- Lifts a wire off the lower blade's edge as a cutter opens, so that the wire can feed on without catching.
- Datum, cutter open: the wire's centre; x across, y up, mm.
- Wire: 1 to 5 diameter, soft insulation that must not be marked. It is threaded through by hand.
- Lower blade's V: 90°, root at y −6.
- Carrier: the upper slide's flat face, with M3 threads at x ±4, y 18. Its lower end is at y 13. It moves 7 down and back at each stroke, and the wire must stay free.
- Blade screw heads on the same face begin at y 23.1.
- The housing's slot is 20 wide.
- A guide tube's tip stands 2.5 from the slide's face.
- Up to 60,000 strokes a shift; light wire forces.
- One per machine, 500 a year.

Only 2.5 mm lies between slide and tube, so this has to be a thin plate. I laser-cut it from hardened spring steel strip, 1.5 mm thick, which leaves 1 mm to the tube. It resists the wire's rubbing without further heat treatment. Tumbling takes off the edges that could mark the insulation.

The wire passes through a window 13 mm wide. Its floor is a 90° V whose flanks meet at y −5, 1 mm above the blade's V, so the frame carries the wire clear of the edge. The root is rounded to 1 mm.

The window's top is at y 13. When the slide drops 7 mm it comes down to y 6, still 3.5 mm above a 5 mm wire.

The frame is 18 mm wide for the 20 mm slot. It ends at y 22, below the blade screws' heads. Two 3.4 mm holes take its own screws.

The model, in CadQuery:

```python
"""Centring frame. Rides on the upper slide; as the blades open, its V lifts the wire off the lower edge."""

import cadquery as cq

BLADE_OPEN = 6
BLADE_PITCH = 8
UPPER_SLIDE = (13, 105)
FRAME_W, FRAME_T, FRAME_ENDS, FRAME_HOLE = 18, 1.5, (-20, 22), 18
CLEAR = {3: 3.4, 4: 4.5, 5: 5.5, 6: 6.6}


def span(size, middle=0):
    return middle - size / 2, middle + size / 2


mouth, half = 1 - BLADE_OPEN, FRAME_W / 2 - 2.5
window = (
    cq.Workplane("XY")
    .polyline([(0, mouth), (half, mouth + half), (half, UPPER_SLIDE[0]), (-half, UPPER_SLIDE[0]), (-half, mouth + half)])
    .close()
    .extrude(FRAME_T)
)
frame = (
    cq.Workplane("XY")
    .center(0, sum(FRAME_ENDS) / 2)
    .rect(FRAME_W, FRAME_ENDS[1] - FRAME_ENDS[0])
    .extrude(FRAME_T)
    .cut(window)
    .edges("|Z")
    .fillet(1)
    .faces(">Z")
    .workplane(origin=(0, 0, 0))
    .pushPoints([(x, FRAME_HOLE) for x in span(BLADE_PITCH)])
    .hole(CLEAR[3])
)

result = frame
```
